Each fork of a robot's bag gripper is a comb of nine steel tines that swings about a level shaft, and this part joins the tines to two swing arms; a gripper has four, so 2,400 are needed a year. With the shaft's middle as datum, the tines, 16 mm wide, stand 77 mm apart about the centre, begin 52 mm below the shaft and have M5 threads 61 and 119 mm below it; the arms, 20 mm wide, stand at ±136 mm with 6.6 mm holes 74 and 117 mm below, and their faces lie 15 mm from the tines' backs. A fork can press with 100 Nm, salt dust and water reach it, and its mass comes off the payload.

The gap between tines and arms sets the thickness at 15 mm, so the weight has to come out of the face. A solid plate of 634 × 104 mm would weigh 2.7 kg. As a ladder of nine uprights and two bars it weighs 1.3 kg.

The uprights are 18 mm wide, a little more than the tines. Those beside the swing arms grow to 37 mm, to take the arms' M6 threads while both bars stay whole.

The bars are 14 mm high and 73 mm apart. If all tines share 100 Nm, each puts 11.1 / 0.073 = 152 N on a bar. The two outermost tines then bend the bar's free end with 32 Nm, or 62 MPa, which 6061-T6 carries with ease.

Laser cutting gives outline and windows in one pass; the holes are drilled and tapped afterwards. Anodising guards the aluminium against salt.

The part in build123d (millimetres):

```python
"""Tine carrier, drawn lying flat: x = y = 0 is the shaft's middle, y points up, and z = 0 is the face on the tines' backs."""

import math
from typing import NamedTuple
from build123d import *

LEAD_IN = 0.8
PITCH = {3: 0.5, 4: 0.7, 5: 0.8, 6: 1, 8: 1.25, 10: 1.5, 12: 1.75, 16: 2, 18: 1.5}
TAP_DRILL = {3: 2.5, 4: 3.3, 5: 4.2, 6: 5, 8: 6.8, 10: 8.5, 12: 10.2, 16: 14, 18: 16.5}
CLEAR = {3: 3.4, 4: 4.5, 5: 5.5, 6: 6.6, 8: 9, 10: 11, 12: 13.5, 16: 17.5}
SWING_X = 136
SWING_T = 20
TINES = 9
TINE_PITCH = 77
LADDER_T = 15
LADDER_TOP = -52
LADDER_BARS = (-59, -132)
TINE_BOLTS, SWING_BOLTS = (-61, -119), (-74, -117)
X = Vector(1, 0, 0)
Z = Vector(0, 0, 1)


def facing(at, up):
    """The plane through a point that looks along up; its x is the piece's x where that can be."""
    up = Vector(up).normalized()
    return Plane(Vector(at), X if abs(up.X) < 1e-6 else Z.cross(up), up)


def outline(corners, inset=0.0):
    """A closed wire through (x, y, radius) corners, drawn in by inset."""
    points = [Vector(x, y) for x, y, _ in corners]
    sense = math.copysign(1, sum(a.cross(b).Z for a, b in zip(points, points[1:] + points[:1])))
    bends = []
    for k, (_, _, radius) in enumerate(corners):
        here = points[k]
        back, on = (points[k - 1] - here).normalized(), (points[(k + 1) % len(points)] - here).normalized()
        half = math.radians(back.get_angle(on)) / 2
        if not radius:
            bends.append([here])
            continue
        centre = here + (back + on).normalized() * (radius / math.sin(half))
        size = radius - inset * sense * math.copysign(1, on.cross(back).Z)
        touch = [here + back * (radius / math.tan(half)), here, here + on * (radius / math.tan(half))]
        bends.append([centre + (p - centre).normalized() * size for p in touch])
    arcs = [Edge.make_three_point_arc(*bend) for bend in bends if len(bend) > 1]
    return Wire([Edge.make_line(a[-1], b[0]) for a, b in zip(bends, bends[1:] + bends[:1])] + arcs)


def oblong(x0, x1, y0, y1, radius=0):
    return [(x0, y0, radius), (x1, y0, radius), (x1, y1, radius), (x0, y1, radius)]


def prism(plane, corners, height):
    return Solid.extrude(plane * Face(outline(corners)), plane.z_dir * height)


def turned(profile, at=(0, 0, 0), up=Z):
    """A solid of revolution from (radius, height) points; a third number rounds that corner."""
    section = Plane.XZ * Face(outline([(*p, 0)[:3] for p in profile]))
    return Solid.revolve(section, 360, Axis.Z).transform_shape(facing(at, up).reverse_transform)


def rod(d, z0, z1, bore=0, at=(0, 0, 0), up=Z):
    return turned([(bore / 2, z0), (d / 2, z0), (d / 2, z1), (bore / 2, z1)], at, up)


class Cut(NamedTuple):
    """A machined feature, at one or more spots on a finished face.

    face, spot: an open or a sunk face; depth is the stock above it. pocket: a milled round.
    channel: a face between two walls. seat: bored H7, with a lead-in. spigot: a round that is left standing.
    drill, ream, tap: through if depth is negative. sink: a counterbore."""
    name: str
    kind: str
    up: Vector
    spots: list
    d: float  # or the two sides of an oblong face
    depth: float
    cored: float = 0  # the hole that is there before, or how wide the room round a spigot is


def drilled_depth(cut):
    """How deep the full diameter of a blind hole's drill goes."""
    return cut.depth + {"tap": 3 * PITCH.get(cut.d, 0), "ream": 2}.get(cut.kind, 0)


def cutter(cut, at):
    """The room that a machined feature takes."""
    if isinstance(cut.d, tuple):
        return prism(facing(at, cut.up), oblong(-cut.d[0] / 2, cut.d[0] / 2, -cut.d[1] / 2, cut.d[1] / 2), cut.depth + 1)
    r, depth = cut.d / 2, abs(cut.depth)
    if cut.kind in ("face", "spot"):
        return rod(cut.d, 0, depth + 1, 0, at, cut.up)
    if cut.kind == "seat":
        return turned([(0, 0), (r + LEAD_IN, 0), (r, -LEAD_IN), (r, -depth), (0, -depth)], at, cut.up)
    if cut.kind == "spigot":
        return rod(cut.cored, -depth, 0, cut.d, at, cut.up)
    if cut.kind in ("pocket", "sink") or cut.depth < 0:
        return rod(cut.d, -depth, 0, 0, at, cut.up)
    core, end = {"tap": TAP_DRILL.get(cut.d, 0) / 2, "ream": r - 0.1}.get(cut.kind, r), drilled_depth(cut)
    step = [(r, -depth), (core, -depth)] if core < r else []
    return turned([(0, 0), (r, 0), *step, (core, -end), (0, -end - core * math.tan(math.radians(31)))], at, cut.up)


def cut_away(*shapes):
    for shape in shapes:
        add(shape, mode=Mode.SUBTRACT)


def machine(cuts):
    """Takes the features out of the piece that is being built."""
    for cut in cuts:
        cut_away([cutter(cut, at) for at in cut.spots])


def flat_piece(corners, thickness, holes=(), windows=(), cuts=()):
    """A piece of plate: its outline, (x, y, d) holes, windows and machined features."""
    with BuildPart() as plate:
        with BuildSketch():
            add(Face(outline(corners)))
            for window in windows:
                add(Face(outline(window)), mode=Mode.SUBTRACT)
            for x, y, d in holes:
                with Locations((x, y)):
                    Circle(d / 2, mode=Mode.SUBTRACT)
        extrude(amount=thickness, dir=Z)
        machine(cuts)
    return plate.part


class Blank(NamedTuple):
    corners: list
    thickness: float
    holes: list = []
    windows: list = []
    cuts: list = []


TINE_X = [(k - (TINES - 1) / 2) * TINE_PITCH for k in range(TINES)]
RUNG, RAIL, RUNG_END = 9, 7, -156  # half widths of uprights and bars
LADDER_FRINGE = [corner for a, b in zip(TINE_X, TINE_X[1:]) for corner in (
    (a + RUNG, RUNG_END, 2), (a + RUNG, LADDER_BARS[1] - RAIL, 3), (b - RUNG, LADDER_BARS[1] - RAIL, 3), (b - RUNG, RUNG_END, 2))]
SWING_IN = SWING_X - SWING_T / 2  # the uprights beside the swing arms are widened to take their screws, so the bars stay whole
LADDER_BAYS = [(-SWING_IN if a < -SWING_X < b else a + RUNG, SWING_IN if a < SWING_X < b else b - RUNG) for a, b in zip(TINE_X, TINE_X[1:])]
LADDER = Blank([(TINE_X[-1] + RUNG, LADDER_TOP, 2), (TINE_X[0] - RUNG, LADDER_TOP, 2), (TINE_X[0] - RUNG, RUNG_END, 2), *LADDER_FRINGE, (TINE_X[-1] + RUNG, RUNG_END, 2)],
               LADDER_T, [], [oblong(*bay, LADDER_BARS[1] + RAIL, LADDER_BARS[0] - RAIL, 5) for bay in LADDER_BAYS],
               [Cut("tine bolt holes", "drill", Z, [(x, z, LADDER_T) for x in TINE_X for z in TINE_BOLTS], CLEAR[5], -LADDER_T),
                Cut("swing arm threads", "tap", Z, [(x, z, LADDER_T) for x in (-SWING_X, SWING_X) for z in SWING_BOLTS], 6, -LADDER_T)])

result = flat_piece(*LADDER)
```
